A 166 kg motor is lifted by one DIN 580 M10 eye bolt above its aluminium housing. This piece joins the two. Heights are from the flat on top of the housing.
- Housing: M16 × 1.5 thread through a wall 11 mm thick. The stator core lies directly behind that wall and mustn't be touched. This piece is screwed in with locking sealant, and the motor is sealed to IP65.
- Sheet cover: its outside lies at 8 mm, with a 28 mm hole round this piece. The eye must not press on the sheet.
- Eye bolt: collar 25 mm across, thread 17 mm long; removed and refitted in service.
- Load: 1,650 N straight up.
- 3,000 a year.

The eye's 17 mm thread is longer than the 11 mm wall, and repeated fitting would wear a thread in aluminium. A steel bush solves both. It is turned from free-cutting bar, as it is round and lightly loaded.

Its collar is 9 mm high and so ends 1 mm above the cover; the eye seats on steel. At 26 mm across it supports the eye's whole collar and still clears the cover's hole by 1 mm all round.

The threaded part is 10 mm long, which stops 1 mm short of the core. After a 2.5 mm relief under the collar and less a 1 mm chamfer at the tip, 6.5 mm of full thread is engaged. The aluminium there sees about 1,650 / 160 mm² = 10 MPa in shear. The M10 thread runs right through the bush, 19 mm in all, so the eye's end stays inside it.

Both threads are right-handed, so unscrewing the eye could bring the bush out with it. The locking sealant on the M16 thread prevents that, and must have cured before the eye is fitted.

Left dry, the M10 thread would be a way for water to the back of the core, which IP65 doesn't allow. A blind hole has no room: beyond the eye's 17 mm, only 2 mm of bush is left for the tap's run-out and a floor. So the eye goes in with a soft thread sealant, renewed at each fitting, which lets it out again without turning the bush. While the eye is out, an M10 × 10 set screw with the same sealant closes the bush. It is set flush with the collar, as it could be screwed right through to the core. One must come with each motor, and the motor's manual must ask for both seals.

CAD program (OpenSCAD, mm):

```openscad
// Eye bush.

$fn = 96;
eps = 0.01;

BUSH_COLLAR = 9;
BUSH_THREAD = 16;
BUSH_L = 10;
EYE_BUSH_D = 26;                // bears the whole collar of a DIN 580 M10 eye

BUSH_RELIEF = [BUSH_THREAD / 2 - 1.1, 2.5];     // radius, width

r = EYE_BUSH_D / 2;
thread = BUSH_THREAD / 2;

difference() {
    rotate_extrude()
        polygon([
            [0, BUSH_COLLAR],
            [r - 0.5, BUSH_COLLAR],
            [r, BUSH_COLLAR - 0.5],
            [r, 0],
            [BUSH_RELIEF[0], 0],
            [BUSH_RELIEF[0], -BUSH_RELIEF[1]],
            [thread, -BUSH_RELIEF[1]],
            [thread, 1 - BUSH_L],
            [thread - 1, -BUSH_L],
            [0, -BUSH_L]
        ]);

    // M10 right through; thread sealant on the eye, or on its plug, keeps water out
    translate([0, 0, -BUSH_L - eps])
        cylinder(r = 5, h = BUSH_L + BUSH_COLLAR + 2 * eps);
}
```
